At the end of each grip stroke a magnet piston has to be stopped softly, before its core crosses the last 0.9 mm to a steel post. The stop sits in a 26 mm bore against the end of a steel pole (a ring from 23.2 to 25.3 mm); 2 mm behind that end the bore begins to narrow to 25 mm, and there the piston's 24.2 mm shoulder arrives while its 21.8 mm nose passes through. It then rests with up to 390 N, at up to 70 °C, and air must still get from outside the shoulder to the nose to drive the piston back. The yearly number is 1,000.

The stop needs to be stiff, because only 0.9 mm is available, yet it has to absorb a blow. I choose TPU of 95 Shore A. The air passages make it more than a flat washer, so it is injection moulded, parted at the slitted face.

It is a ring 25.9 mm outside, 22.8 mm inside and 2 mm thick, which fills the space and is trapped there without glue. The nose has 0.5 mm a side.

Four radial slits, 2.5 mm wide and 0.8 mm deep, face the shoulder. They give the air 8 mm² in the unsqueezed ring. The shoulder then bears on 45 mm², so 390 N makes 8.7 MPa. I estimate 0.6 mm of squeeze in the hardest stroke when warm, which has to be confirmed by test.

The model, in CadQuery:

```python
"""Front damper. Trapped between the narrowing of the bore and the steel pole. Radial slits pass the release air while the piston's shoulder rests on it.
The slitted face is at z = 0, and the pole's end at z = 2."""

import cadquery as cq

BORE = 25
SEAT_D = 26
DAMPER_THICK = 2
DAMPER_PLAY = 0.1
FRONT_DAMPER_BORE, DAMPER_SLITS, SLIT_START, SLIT_WIDTH, SLIT_DEPTH = 22.8, 4, 45, 2.5, 0.8

damper = (
    cq.Workplane("XY")
    .circle((SEAT_D - DAMPER_PLAY) / 2)
    .circle(FRONT_DAMPER_BORE / 2)
    .extrude(DAMPER_THICK)
)

slits = (
    cq.Workplane("XY")
    .polarArray(BORE / 2, SLIT_START, 360, DAMPER_SLITS)
    .rect(BORE / 2, SLIT_WIDTH)
    .extrude(SLIT_DEPTH)
)

result = damper.cut(slits)
```
